When the power is off, a fitter moves a valve actuator with a 4 mm hex key from above. This upright shaft takes the key's torque down to a gear. Heights are in mm from the shaft's foot.
- Foot: stands in a blind hole 4 across and 3.2 deep.
- Upper bearing: a hole 8 across in a steel plate, 23.6 to 26.6.
- Gear: bore 5, from 7.5 to 23.2. It is driven through a tolerance ring, 8 wide, at 7.6 to 15.6, which needs a 4 mm shaft and slips at 0.18 Nm. The shaft must carry gear and ring along its axis; 1.3 is free below the gear.
- Housing: a hole 9.1 across from 53 up to the roof at 67.5. Water must not pass it.
- It also turns at 12 rpm whenever the motor runs.
- 0 to 50 °C, splashes on top; 50,000 a year.

Every diameter grows toward the top, from a 3.9 mm pivot through 4 and 4.95 to 7.9 mm. That suits cold forming from C10C: the steps are extruded, the socket is sunk and the grooves are rolled, with almost no waste. A zinc coat protects the wet end.

The tolerance ring sits on the 4 mm length, where 0.18 Nm gives 16 × 180 / (π × 4³) = 14 MPa. Above it the 4.95 mm seat centres the gear's bore. The gear is held between the shoulder at 23.4 mm and a clip in a 3.2 mm groove below it. That groove lies under the ring, so no key torque passes through it.

The hexagon is 4.05 mm across flats and 5 mm deep, with 1.6 mm of wall at its corners. It ends 3 mm above a groove 6.5 mm across for an O-ring of 1.5 mm, which the housing's hole squeezes to about 1.3 mm. The top stays 4 mm below the roof, out of harm's way.

The model, in CadQuery:

```python
"""Override shaft."""

import cadquery as cq

REST = 86.5
PLATE_Z = 106.1
SHAFT_D = 8
SEAT_D = 5
PIVOT_D = 4
PIVOT_Z = 82.5
SHAFT_TOP = 146
OVERRIDE_Z = 90
SHAFT_SEAL_Z = 137
SLIP_Z = OVERRIDE_Z + 0.1
SLIP_D = 4
SLIP_WIDTH = 8


def turned(profile):
    """A profile of (diameter, z), revolved about an upright axis."""
    corners = [(0, profile[0][1]), *[(d / 2, z) for d, z in profile], (0, profile[-1][1])]
    return cq.Workplane("XZ").polyline(corners).close().revolve(360, (0, 0), (0, 1))


def from_foot(profile):
    return [(d, z - profile[0][1]) for d, z in profile]


GEAR_TOP = PLATE_Z - 0.4
SHAFT_PROFILE = from_foot([
    (PIVOT_D - 0.7, PIVOT_Z), (PIVOT_D - 0.1, PIVOT_Z + 0.3), (PIVOT_D - 0.1, REST), (SLIP_D, REST + 1), (SLIP_D, SLIP_Z + SLIP_WIDTH + 0.2),
    (SEAT_D - 0.05, SLIP_Z + SLIP_WIDTH + 1), (SEAT_D - 0.05, GEAR_TOP + 0.2), (SHAFT_D - 0.1, GEAR_TOP + 0.2),
    (SHAFT_D - 0.1, SHAFT_TOP - 0.5), (SHAFT_D - 0.7, SHAFT_TOP)])
SEAL_GROOVE_D, HEX_KEY, HEX_DEPTH = 6.5, 4.05, 5
SHAFT_GROOVES = [(d, z - PIVOT_Z, z + width - PIVOT_Z) for d, z, width in ((3.2, OVERRIDE_Z - 0.6, 0.65), (SEAL_GROOVE_D, SHAFT_SEAL_Z - 1, 2))]


def groove(d, z0, z1):
    return cq.Workplane("XY").workplane(offset=z0).circle(15).circle(d / 2).extrude(z1 - z0)


part = turned(SHAFT_PROFILE)
for sizes in SHAFT_GROOVES:
    part = part.cut(groove(*sizes))

# for an ISO 2936 key of 4
socket = (
    cq.Workplane("XY")
    .workplane(offset=SHAFT_TOP - PIVOT_Z)
    .polygon(6, 2 * HEX_KEY / 3 ** 0.5)
    .extrude(-HEX_DEPTH)
)

result = part.cut(socket)
```
